This piece roofs a popcorn cabinet and carries its machinery; 1,500 a year. Datum: middle of its underside, x right, y rear, mm.

- Posts: M5 (±243, ±218).
- Kettle hangers below: M5, x -125, -57, -33, 35, at y -134 and 163. They bring 6 kg plus 50 N by hand.
- Motor: shaft 8 through a 14 opening at (-45, 36), M4 at x -81, -9. Gear block: M4 (-57, -18).
- Gear guard, screwed from below after wiring: M4 (-51, 71), (-51, -39).
- Lamp, 94 wide below the sheet, its neck through an 88 opening at (155, 0); its box M4 at y ±66.
- Socket 39 at (-192, 150), M4 26.2 either side in y.
- Terminals: M3 (-170, 110), (-130, 110).
- Earth: three M5 studs welded on top, (-225, 195), (-225, 110), (-225, 70).
- Catches: M3, x ±12, ±36, y 210.8.
- A cover, 603 x 559 outside, 1 thick, walls leaning in 21°, takes M4 at its sides, y ±120, 14 up. Its rear is open from x -255 to -35, 41 high, for four 28.5 x 22 rockers and a 15.9 x 14.3 cord bush.

Steam below.

One folded sheet can be roof, machine plate and switch panel. I use 1.5 mm stainless 304, since steam reaches it, laser-cut so that all openings lie true to each other.

All four edges fold up by 111°, so they lean in at 21° and lie against the cover's walls. They also stiffen the sheet. Front and side lips run 20 mm up the slope from the bend. The rear one runs 45 mm and holds the rockers and the cord bush in a row, 22 mm up the slope, inside the cover's opening. The corners are notched so that the brake's punch passes between the side lips.

Screws with nuts get clearance holes. The guard's two and the cover's four get 5.4 mm holes for pressed-in M4 nuts, because nobody can hold a nut there once the head is wired and closed. The earth studs are welded on and need no holes, so the model leaves them out; the sheet must not go into use without them.

The middle stays flat for motor and hangers, so it will sag; I expect about 2 mm, to be measured.

The model, in FreeCAD:

```python
"""Ceiling."""

import FreeCAD as App
import Part
from FreeCAD import Vector
from math import cos, radians, sin, sqrt, tan

SHEET = 1
BASE_W = 500
BASE_D = 450
PORT = 5
OUT_X, OUT_Y = BASE_W / 2 - 2 * SHEET, BASE_D / 2 - 2 * SHEET  # outer faces of the posts
CEILING_T, CEILING_LIP, SWITCH_PANEL, CEILING_NOTCH = 1.5, 20, 45, (20, 6)
CANOPY_W, CANOPY_D, CANOPY_H, SLOPE = 508, 464, 124, 21
CANOPY_SCREW_Y, CANOPY_SCREW_UP = 120, 11
CORD_X, BREAKER_X, SWITCH_XS, SWITCH_UP = -238, -200, (-150, -105, -60), 22
SWITCH_CUT = (28.5, 22)
CORD_CUT = (15.9, 14.3)
BLOCK_AT = (-150, 110)
BLOCK_PITCH = 40
CONDUIT_AT = (-192, 150)
SOCKET_D = 39
SOCKET_PITCH = 52.4
LAMP_X = 155
LAMP_HOLE = 88
LAMP_BOX = 110
LAMP_BOX_FOOT = 20
DOOR_T = 4
CATCH_X = 24
CATCH_PITCH = 24
STRIKE_T = 1.2
CATCH_Y, CATCH_BACK = OUT_Y - DOOR_T - STRIKE_T, 7
KETTLE_X = -45
HANGER_T = 3
HANGER_Y = 147
HANGER_FOOT = 20
BOLT_XS = (-80, -12, 12, 80)
MODULE = 1.5
GEAR_TEETH = 29
PINION_TEETH = 19
MESH = 90  # direction from the kettle's shaft to the motor's, in degrees from x
MOTOR_REACH = MODULE * (GEAR_TEETH + PINION_TEETH) / 2
MOTOR_X = KETTLE_X + MOTOR_REACH * cos(radians(MESH))
MOTOR_Y = MOTOR_REACH * sin(radians(MESH))
MOTOR_PITCH = 72
MOTOR_HOLE = 14
GUIDE_L = 84
GUIDE_AT = (-23, 16)
GUIDE_SCREW = (-12, -18)
COVER_TAIL = 18
COVER_TAB = 18
COVER_L = GUIDE_L + 2
COVER_AT = (GUIDE_AT[0] - COVER_TAIL / 2, GUIDE_AT[1])
COVER_SCREW_X = -6
CLEAR = {3: 3.4, 4: 4.5, 5: 5.5, 6: 6.6}
CLINCH_HOLE = 5.4
SIDES = (-1, 1)
SIN, COS = sin(radians(SLOPE)), cos(radians(SLOPE))


def rim(half_x, half_y):
    """Rear, left, front and right edge of a rectangle, each with its middle, turn and length."""
    return [(Vector(0, half_y, 0), 0, 2 * half_x), (Vector(-half_x, 0, 0), 90, 2 * half_y),
            (Vector(0, -half_y, 0), 180, 2 * half_x), (Vector(half_x, 0, 0), -90, 2 * half_y)]


def grid(pitch_x, pitch_y):
    return [(i * pitch_x / 2, j * pitch_y / 2) for i in SIDES for j in SIDES]


PORTS = grid(2 * (OUT_X - PORT), 2 * (OUT_Y - PORT))
CEILING_GROW = CANOPY_H * SIN / COS - SHEET / COS - 2 * CEILING_T * tan(radians(90 + SLOPE) / 2)
CEILING_RIM = rim(CANOPY_W / 2 + CEILING_GROW, CANOPY_D / 2 + CEILING_GROW)
HANGER_YS = (-HANGER_Y - HANGER_T, HANGER_Y)
HANGER_HOLES = [(KETTLE_X + x, y + 2 * HANGER_T + HANGER_FOOT / 2) for y in HANGER_YS for x in BOLT_XS]
COVER_HOLES = [(KETTLE_X + COVER_SCREW_X, COVER_AT[1] + s * (COVER_L + COVER_TAB + 6 * SHEET) / 2) for s in SIDES]
MOTOR_HOLES = [(MOTOR_X + s * MOTOR_PITCH / 2, MOTOR_Y) for s in SIDES]
GUIDE_HOLE = (KETTLE_X + GUIDE_SCREW[0], GUIDE_SCREW[1])
LAMP_BOX_HOLES = [(LAMP_X, s * (LAMP_BOX + LAMP_BOX_FOOT + 2 * SHEET) / 2) for s in SIDES]
SOCKET_HOLES = [(CONDUIT_AT[0], CONDUIT_AT[1] + s * SOCKET_PITCH / 2) for s in SIDES]
BLOCK_HOLES = [(BLOCK_AT[0] + s * BLOCK_PITCH / 2, BLOCK_AT[1]) for s in SIDES]
CATCH_HOLES = [(i * CATCH_X + j * CATCH_PITCH / 2, CATCH_Y - CATCH_BACK) for i in SIDES for j in SIDES]


def plates(places, width, depth, t):
    """Rectangular plates centred on the places."""
    return [Part.makeBox(width, depth, t, Vector(x - width / 2, y - depth / 2, 0)) for x, y in places]


def discs(places, d, t):
    """Round plates centred on the places."""
    return [Part.makeCylinder(d / 2, t, Vector(x, y, 0)) for x, y in places]


def bend(width, t):
    """The bend of a lip that starts at the x axis and folds up and back over the sheet."""
    x = width / 2
    section = Part.makePolygon([Vector(-x, 0, 0), Vector(-x, 0, t), Vector(x, 0, t), Vector(x, 0, 0),
                                Vector(-x, 0, 0)])
    return Part.Face(section).revolve(Vector(0, 0, 2 * t), Vector(1, 0, 0), 90 + SLOPE)


def flange(width, height, t):
    """The flat part of a lip, beyond its bend, before it is folded up."""
    top = width / 2 - height * SIN / COS
    outline = Part.makePolygon([Vector(-width / 2, 0, 0), Vector(width / 2, 0, 0), Vector(top, height, 0),
                                Vector(-top, height, 0), Vector(-width / 2, 0, 0)])
    return Part.Face(outline).extrude(Vector(0, 0, t))


def cut_cord(lip, t):
    """Cuts the round hole with two flats for the cord."""
    r, h = CORD_CUT[0] / 2, CORD_CUT[1] / 2
    x = sqrt(r**2 - h**2)
    a = Vector(CORD_X - x, SWITCH_UP - h, 0)
    b = Vector(CORD_X + x, SWITCH_UP - h, 0)
    c = Vector(CORD_X + x, SWITCH_UP + h, 0)
    d = Vector(CORD_X - x, SWITCH_UP + h, 0)
    outline = Part.Wire([Part.LineSegment(a, b).toShape(),
                         Part.Arc(b, Vector(CORD_X + r, SWITCH_UP, 0), c).toShape(),
                         Part.LineSegment(c, d).toShape(),
                         Part.Arc(d, Vector(CORD_X - r, SWITCH_UP, 0), a).toShape()])
    return lip.cut(Part.Face(outline).extrude(Vector(0, 0, t)))


t = CEILING_T
size = (CEILING_RIM[0][2], CEILING_RIM[1][2])
ceiling = plates([(0, 0)], *size, t)[0]
cuts = plates(grid(*size), *CEILING_NOTCH, t)  # the punch passes between the side lips
for d, places in ((CLEAR[5], PORTS + HANGER_HOLES), (CLEAR[4], MOTOR_HOLES + [GUIDE_HOLE] + LAMP_BOX_HOLES + SOCKET_HOLES), (CLEAR[3], BLOCK_HOLES + CATCH_HOLES),
                  (CLINCH_HOLE, COVER_HOLES), (MOTOR_HOLE, [(MOTOR_X, MOTOR_Y)]), (LAMP_HOLE, [(LAMP_X, 0)]), (SOCKET_D + 0.5, [CONDUIT_AT])):
    cuts += discs(places, d, t)
ceiling = ceiling.cut(cuts)

lips = []
for k, (middle, turn, length) in enumerate(CEILING_RIM):
    width = length - CEILING_NOTCH[k % 2]
    lip = flange(width, CEILING_LIP if k else SWITCH_PANEL, t)
    if k % 2:
        lip = lip.cut(discs([(s * CANOPY_SCREW_Y, CANOPY_SCREW_UP) for s in SIDES], CLINCH_HOLE, t))
    if k == 0:
        lip = lip.cut(plates([(x, SWITCH_UP) for x in (BREAKER_X, *SWITCH_XS)], *SWITCH_CUT, t))
        lip = cut_cord(lip, t)
    lip = lip.rotated(Vector(0, 0, 2 * t), Vector(1, 0, 0), 90 + SLOPE)
    lip = lip.fuse(bend(width, t))
    lips.append(lip.rotated(Vector(0, 0, 0), Vector(0, 0, 1), turn).translated(middle))

result = ceiling.fuse(lips).removeSplitter()
Part.show(result)
```
